Strip fuses and a shunt in a battery's control unit are bolted down together with copper bars, and this part holds one of them clear of an earthed steel chassis at up to 500 V. The device has two M8 bolts 61 mm apart; its joints must sit 30 mm above the chassis on faces 18 mm across, stay tight at a clamping force of 7.5 kN each, and resist the wrench. The chassis offers two M4 threads 94 mm apart, in line with the bolts, and 300,000 bases are needed a year.

Plastic creeps under a bolt, so it must not be part of the clamped joint. Each post is moulded round a brass M8 bush with an 18 mm head that stands 2 mm proud. Bar and fuse are clamped on brass, while a hexagon on the bush takes the wrench's torque and a waist takes the pull.

The body is flame-retardant PBT-GF30: two 19 mm posts on a foot of 108 x 28 mm, 3 mm thick, with a 2.5 mm web between them that props one against the other.

The posts are cored from below with 13 mm holes, which avoids thick plastic that would sink and slow the mould. The coring stops 2.5 mm under the bushes, so a closed floor remains between live brass and chassis.

Along the surface, current would have to creep 25 mm down the post and about 3 mm across the foot to reach the nearest screw head. The M4 holes are at ±47 mm, outside the posts, where a driver reaches them from above.

The model, in build123d:

```python
"""Fuse base. Takes a strip fuse 61 on two posts with M8 bushes moulded in, cored from below up to a closed web."""

from build123d import *

DRAFT, FINE_DRAFT = 1, 0.5  # of foot, web and coring; of the posts
MOULD_WALL = 2.5
ROOT_R = 0.6
CLEAR = {3: 3.4, 4: 4.5, 5: 5.5, 6: 6.6, 8: 9, 10: 11}  # clearance holes
INSERT_FLATS, INSERT_POST = {4: 6, 6: 9, 8: 11}, {4: 11, 6: 16, 8: 19}  # moulded-in inserts
INSERT_L = {4: 9, 6: 13, 8: 15}
INSERT_HEAD = {6: (15, 2), 8: (18, 2)}  # a head that stands proud of the plastic backs each bolted lap, out to the rim of its washer
FUSE_PITCH = 61
FUSE_POST_H, FUSE_FOOT, FUSE_SCREW_X = 30, (108, 28, 5), 47
FOOT_PLATE = 3
ORIGIN = [(0, 0)]
AS_BUILT = Rot(0, 0, 0)


def pair(x, y=0):
    return [(-x, y), (x, y)]


def disc(d):
    with BuildSketch() as sketch:
        Circle(d / 2)
    return sketch.sketch


def oblong(w, h, r=0, grow=0):
    with BuildSketch() as sketch:
        if r:
            RectangleRounded(w + 2 * grow, h + 2 * grow, r + grow)
        else:
            Rectangle(w + 2 * grow, h + 2 * grow)
    return sketch.sketch


def hexagon(flats):
    with BuildSketch() as sketch:
        RegularPolygon(flats / 2, 6, major_radius=False)
    return sketch.sketch


def pad(sketch, z0, z1, at=ORIGIN, draft=0, on=Plane.XY, mode=Mode.ADD):
    """Extrudes the sketch from z0 to z1 over a plane, at each place; with draft it narrows toward z1."""
    solid = extrude(sketch, abs(z1 - z0), dir=(0, 0, 1), taper=draft, mode=Mode.PRIVATE)
    if z1 < z0:
        solid = mirror(solid, Plane.XY, mode=Mode.PRIVATE)
    with Locations(*[on.location * Pos(x, y, z0) for x, y in at]):
        add(solid, mode=mode)


def pocket(sketch, z0, z1, at=ORIGIN, draft=0, on=Plane.XY):
    pad(sketch, z0, z1, at, draft, on, Mode.SUBTRACT)


def insert_body(d):
    """What the moulding holds of an insert, under z = 0: its hexagon takes the torque and its waist the pull."""
    flats, length = INSERT_FLATS[d], INSERT_L[d]
    with BuildPart(mode=Mode.PRIVATE) as body:
        pad(disc(flats - 1), -length, 0)
        pad(hexagon(flats), -length / 2, 0)
        pad(hexagon(flats), -length, -0.75 * length)
        if d in INSERT_HEAD:
            pad(disc(INSERT_HEAD[d][0]), -INSERT_HEAD[d][1], 0)
    return body.part


def insert_rooms(d, mouth, at, turn=AS_BUILT):
    body = insert_body(d)
    with Locations(*[Pos(x, y, mouth) * turn for x, y in at]):
        add(body, mode=Mode.SUBTRACT)


def round_roots(piece, z, walled=False):
    """Rounds the feet of all that stands on the level z, and of the wall round it."""
    floors = [face for face in piece.faces().filter_by(Plane.XY) if abs(face.center().Z - z) < 1e-4]
    fillet([edge for face in floors for wire in (face.wires() if walled else face.inner_wires()) for edge in wire.edges()], ROOT_R)


posts, floor = pair(FUSE_PITCH / 2), FUSE_POST_H - INSERT_L[8]
with BuildPart() as base:
    pad(oblong(*FUSE_FOOT), 0, FOOT_PLATE, draft=DRAFT)
    pad(disc(INSERT_POST[8]), FOOT_PLATE, FUSE_POST_H - INSERT_HEAD[8][1], posts, FINE_DRAFT)
    pad(oblong(FUSE_PITCH, MOULD_WALL), FOOT_PLATE, floor, draft=DRAFT)
    round_roots(base, FOOT_PLATE)
    insert_rooms(8, FUSE_POST_H, posts)
    pocket(disc(INSERT_POST[8] - 2 * FOOT_PLATE), 0, floor - MOULD_WALL, posts, DRAFT)
    round_roots(base, floor - MOULD_WALL, walled=True)
    pocket(disc(CLEAR[4]), 0, FOOT_PLATE, pair(FUSE_SCREW_X))

result = base.part
```
